Sixty times a year, a drone needs the middle shell of its right boom, which closes the space between a 22 mm carbon tube and the wing above; distances are aft from its front joint and up from the tube's axis. Two metal blocks on the tube, 29 mm wide and 12 mm thick, at 112 and 284 mm, rise to the wing and carry the boom's loads, so the shell takes only air and handling. The wing's underside covers it from 74 to 353 mm; a 26 × 13 mm power socket, 12 mm deep with screws 20 mm apart fore and aft, faces up at 204 mm, 26 mm high; a fairing takes four 2.2 mm screws at 43 and 63 mm, 7 mm to each side; and the neighbouring shells, with 4.4 mm locating holes 19 mm below the axis and 8 mm cable ways 9 mm below it, 14.5 mm to each side, meet it at 0 and 373 mm.

With the flight loads in tube and blocks, the shell can be thin: sintered PA12, 1.1 mm, with 1.5 mm end walls for the glue. Its top follows the wing's curved underside 0.3 mm below it, so the bolts pull the metal blocks home and do not crush the plastic.

The blocks must be in place before the tube slides through them. Their slots are therefore open at the top, 29.4 mm wide and 12.4 mm long, with thin walls on both sides that hold them upright while the epoxy cures.

The socket sits in a solid bridge between the blocks, with openings ahead and behind for its leads. Ahead of the wing a flat deck with four screw posts carries the fairing. Cable ways of 8 mm run beside the tube at both joints.

A 4 mm peg on each end face projects 3 mm and sets the angle of the neighbouring shells, which the round tube cannot do.

The model, in build123d:

```python
"""Right pylon, the boom's middle shell.

Drawn in the aircraft's axes: y runs aft from its nose, z up; the front joint is at y = 491, the tube's axis at x = 0, z = 380.
"""

import math
from bisect import bisect
from functools import cache
from itertools import accumulate
from build123d import *

SEAT = 0.4
GAP = 0.3  # between shells that part in the field
PILOT_22 = 1.7
WALL = 1.1
WING = ((0, 510, 838), (134, 510, 838), (590, 569, 845), (1540, 683, 872))
WING_Z, WING_THICK, WING_CAMBER, TRAILING_T = 410, 0.13, 0.03, 1
SKIN = 0.8
END_RIB = 1.5
TUBE_COLLAR = (1.2, 8)  # wall and length of the glue lands at each end of a shell
POWER_WAY = (695, 417)
PLUG = (26, 13)
PLUG_L = 12
PLUG_Z = 406
PLUG_EARS = 20
PLUG_EAR_Z = (2, 4)
BOOM_X, BOOM_Z = 556, 380
BOOM = (
    (140, 4, 366, 372, 369, 0.5), (145, 15, 363, 379, 369, 0.8), (158, 28, 360, 386, 369, 1), (178, 37, 358, 392, 369, 1),
    (208, 41, 356, 396, 369, 1), (240, 36, 355, 398, 368, 1), (270, 26, 354, 398, 367, 1), (310, 22, 354, 397, 366, 1),
    (430, 22, 354, 398, 366, 1), (480, 22, 353, 404, 365, 1), (530, 23, 352, 417, 365, 1), (575, 23, 351, 428, 365, 1),
    (620, 23, 351, 432, 365, 1), (780, 23, 352, 432, 367, 1), (850, 21, 352, 409, 369, 1), (950, 21, 353, 402, 373, 1),
    (1050, 21, 358, 402, 377, 1), (1090, 26, 360, 402, 379, 1), (1127, 36, 363, 403, 380, 1), (1160, 41, 365, 402, 380, 1),
    (1195, 36, 365, 400, 380, 1), (1228, 22, 365, 397, 380, 0.6), (1258, 16, 365, 396, 380, 0.1), (1335, 15, 365, 395, 380, 0))
BOOM_FORM = ((2.7, 0.08), (2.4, 0.4))
BOOM_JOINTS = (491, 864)
BOOM_TUBE = (22, 20)
BOOM_TUBE_Y = (262, 1346)
BOOM_WAY_X, BOOM_WAY_Z, BOOM_WAY_D, BOOM_PEG_Z = 14.5, 371, 8, 361
BOOM_BOLTS = ((603, 428, 30), (775, 423, 25))  # y, seat of the head, length
HARD_POINT_D = 29
HARD_POINT_T = 12
FAIRING_Y = (515, 583)
FAIRING_SCREWS = [(x, y) for y in (534, 554) for x in (-7, 7)]
FAR = 2000


def block(x=(-FAR, FAR), y=(-FAR, FAR), z=(-FAR, FAR)):
    return Solid.make_box(x[1] - x[0], y[1] - y[0], z[1] - z[0], Plane((x[0], y[0], z[0])))


def about(middle, width):
    return middle - width / 2, middle + width / 2


def rod(d, start, end):
    way = Vector(end) - Vector(start)
    return Solid.make_cylinder(d / 2, way.length, Plane(start, z_dir=way))


def post(d, x, y, z0=0, z1=FAR):
    return rod(d, (x, y, z0), (x, y, z1))


def lengthwise(d, x, z, y0, y1):
    return rod(d, (x, y0, z), (x, y1, z))


@cache
def faired(rows):
    """Close rows on curves that pass through the given ones and never overshoot them."""
    steps = [math.hypot(b[0] - a[0], max(abs(v - u) for u, v in zip(a[1:4], b[1:4]))) for a, b in zip(rows, rows[1:])]
    rates = [[(v - u) / h for u, v in zip(a, b)] for a, b, h in zip(rows, rows[1:], steps)]
    slopes = [rates[0], *([2 * p * q / (p + q) if p * q > 0 else 0 for p, q in zip(a, b)] for a, b in zip(rates, rates[1:])), rates[-1]]
    return [[(1 + 2 * t) * (1 - t) ** 2 * a + t * (1 - t) ** 2 * h * p + t * t * (3 - 2 * t) * b + t * t * (t - 1) * h * q
             for a, b, p, q in zip(rows[k], rows[k + 1], slopes[k], slopes[k + 1])]
            for k, h in enumerate(steps) for t in (i / 40 for i in range(40))] + [list(rows[-1])]


def section(rows, form, y, wall=0.0):
    """The outline of a chined body at y, or of the room that lies a wall further in."""
    line = faired(rows)
    k = min(max(bisect([r[0] for r in line], y), 1), len(line) - 1)
    a, b = line[k - 1], line[k]
    _, half, low, high, chine, character = (u + (v - u) * (y - a[0]) / (b[0] - a[0]) for u, v in zip(a, b))
    side, under, over = (wall * math.hypot(1, (b[i] - a[i]) / (b[0] - a[0])) for i in (1, 2, 3))
    half, edges = half - 1.1 * side, []
    for rise, (full, lean) in zip((high - over - chine, low + under - chine), form):
        power, inset = 2 / (2 + (full - 2) * character), min(lean * character * abs(rise), 0.6 * half)
        turns = [k * math.pi / 200 for k in range(201)]
        ups = [math.sin(t) ** power if 0 < k < 200 else 0 for k, t in enumerate(turns)]
        fine = [((half - inset * r) * math.copysign(abs(math.cos(t)) ** power, math.cos(t)), chine + rise * r) for t, r in zip(turns, ups)]
        run = [0, *accumulate(math.dist(p, q) for p, q in zip(fine, fine[1:]))]
        spots = [(bisect(run, s := run[-1] * k / 12) - 1, s) for k in range(1, 12)]
        points = [fine[0], *([p + (q - p) * (s - run[i]) / (run[i + 1] - run[i]) for p, q in zip(fine[i], fine[i + 1])] for i, s in spots), fine[-1]]
        ways = [Vector(-inset, 0, way * rise).normalized() * (run[-1] / 12) for way in (1, -1)]
        edges.append(Edge.make_spline([Vector(x, y, z) for x, z in points], ways, parameters=list(range(13)), scale=False))
    return Wire(edges)


@cache
def body(rows, form, y0, y1, wall=0.0, step=18):
    """A smooth solid from y0 to y1, lofted through sections at even steps along its outline."""
    line = faired(rows)
    run = [0, *accumulate(math.hypot(b[0] - a[0], max(abs(v - u) for u, v in zip(a[1:4], b[1:4]))) for a, b in zip(line, line[1:]))]
    ys = [r[0] for r in line]

    def read(value, keys, values):
        k = min(max(bisect(keys, value), 1), len(keys) - 1)
        return values[k - 1] + (values[k] - values[k - 1]) * (value - keys[k - 1]) / (keys[k] - keys[k - 1])

    s0, s1 = read(y0, ys, run), read(y1, ys, run)
    count = max(round((s1 - s0) / step), 4)
    return Solid.make_loft([section(rows, form, read(s0 + (s1 - s0) * k / count, run, ys), wall) for k in range(count + 1)])


def boom(y0, y1, wall=0.0):
    return body(BOOM, BOOM_FORM, y0, y1, wall, 12)


def foil_point(s, x, nose, tail, level, thick, camber):
    """On a NACA four-digit section with a blunt trailing edge; s runs from -1 below it, round the nose, to 1 above."""
    chord, u = tail - nose, 1 - math.cos(math.pi * s / 2)
    half = 5 * thick * chord * (0.2969 * math.sqrt(u) - 0.126 * u - 0.3516 * u**2 + 0.2843 * u**3 - 0.1036 * u**4) + TRAILING_T / 2 * u
    mean = camber * chord * ((0.8 * u - u * u) / 0.16 if u < 0.4 else (0.2 + 0.8 * u - u * u) / 0.36)
    return Vector(x, nose + chord * u, level + mean + math.copysign(half, s))


def foil(*row, skin=0.0):
    """Such a section across x, or the room inside its skin."""
    points = []
    for s in (k / 14 * (1 - 0.025 * skin**1.5 / SKIN**1.5) for k in range(-14, 15)):
        way = (foil_point(s + 1e-4, *row) - foil_point(s - 1e-4, *row)).normalized() if skin else Vector()
        points.append(foil_point(s, *row) + Vector(0, way.Z, -way.Y) * skin)
    return Wire([Edge.make_spline(points, parameters=list(range(29))), Edge.make_line(points[-1], points[0])])


def wing_edges(x):
    a, b = next((a, b) for a, b in zip(WING, WING[1:]) if abs(x) <= b[0])
    return [u + (v - u) * (abs(x) - a[0]) / (b[0] - a[0]) for u, v in zip(a[1:], b[1:])]


def wing_row(x):
    return x, *wing_edges(x), WING_Z, WING_THICK, WING_CAMBER


def wing_foil(x, skin=0.0):
    return foil(*wing_row(x), skin=skin)


def panel(shape, x0, x1, skin=0.0):
    return Solid.make_loft([shape(x0, skin), shape(x1, skin)], ruled=True)


def plug_outline(play, z0, z1):
    """The room of a power plug or socket about its own middle."""
    return block(about(0, PLUG[0] + 2 * play), about(0, PLUG[1] + 2 * play), (z0, z1))


def ear_posts(d, z0, z1):
    return [post(d, 0, y, z0, z1) for y in about(0, PLUG_EARS)]


def boom_bores():
    """The seat of the tube, and a cable way on each side of it."""
    ways = [lengthwise(BOOM_WAY_D, side * BOOM_WAY_X, BOOM_WAY_Z, *about(y, 24)) for side in (-1, 1) for y in (BOOM_TUBE_Y[0] + 4, *BOOM_JOINTS)]
    return [lengthwise(BOOM_TUBE[0] + SEAT, 0, BOOM_Z, *BOOM_TUBE_Y), *ways]


def boom_collars(*joints):
    wall, length = TUBE_COLLAR
    return [lengthwise(BOOM_TUBE[0] + SEAT + 2 * wall, 0, BOOM_Z, *about(y, 2 * length)) for y in joints] + [lengthwise(7, 0, BOOM_PEG_Z, *about(y, 12)) for y in BOOM_JOINTS]


def wing_over_boom(lift):
    return panel(wing_foil, BOOM_X - 30, BOOM_X + 30).moved(Pos(-BOOM_X, -abs(lift), lift))


@cache
def make_left_pylon():
    y0, y1 = BOOM_JOINTS
    socket, deck = Pos(0, POWER_WAY[0], PLUG_Z), WING_Z - GAP
    leads = [block(about(side * 8.2, 8.4), about(0, 40), (-PLUG_L, 0)) for side in (-1, 1)]
    solid = [*(block(y=about(y, HARD_POINT_T + 3.4), z=(BOOM_Z - 16.5, FAR)) for y, _, _ in BOOM_BOLTS), block(y=about(POWER_WAY[0], PLUG_EARS + 6), z=(BOOM_Z + 9, FAR)),
             block(y=(FAIRING_Y[0] - 3, FAIRING_Y[1] - 8), z=(deck - 1.5, FAR)), *(post(6, x, y, deck - 7.5) for x, y in FAIRING_SCREWS), *boom_collars(y0, y1)]
    with BuildPart() as pylon:
        add(boom(y0, y1))
        add(boom(y0 + END_RIB, y1 - END_RIB, WALL).cut(*solid), mode=Mode.SUBTRACT)
        add(block(y=(FAIRING_Y[0], wing_edges(BOOM_X)[1] + 2), z=(deck, FAR)), mode=Mode.SUBTRACT)
        add(wing_over_boom(-GAP), mode=Mode.SUBTRACT)
        add(block(y=about(wing_edges(BOOM_X)[1], 4), z=(deck - 1, FAR)), mode=Mode.SUBTRACT)
        add([block(about(0, HARD_POINT_D + SEAT), about(y + SEAT / 2, HARD_POINT_T + SEAT), (BOOM_Z - HARD_POINT_D / 2 - SEAT, FAR)) for y, _, _ in BOOM_BOLTS], mode=Mode.SUBTRACT)
        add([boss.moved(socket) for boss in ear_posts(5.5, -PLUG_L, -PLUG_EAR_Z[1])])
        add([*boom_bores(), *(cut.moved(socket) for cut in (plug_outline(SEAT / 2, -PLUG_L, 0), *leads, *ear_posts(7, -PLUG_EAR_Z[1], 0), *ear_posts(PILOT_22, 2 - PLUG_L, 0)))], mode=Mode.SUBTRACT)
        add([post(PILOT_22, x, y, deck - 8) for x, y in FAIRING_SCREWS], mode=Mode.SUBTRACT)
        add([lengthwise(4, 0, BOOM_PEG_Z, y + way, y - 3 * way) for y, way in zip(BOOM_JOINTS, (1, -1))])  # pegs that clock the pods
    return pylon.part


part = make_left_pylon()

with BuildPart() as other:
    add(part.mirror(Plane.YZ))

result = other.part
```
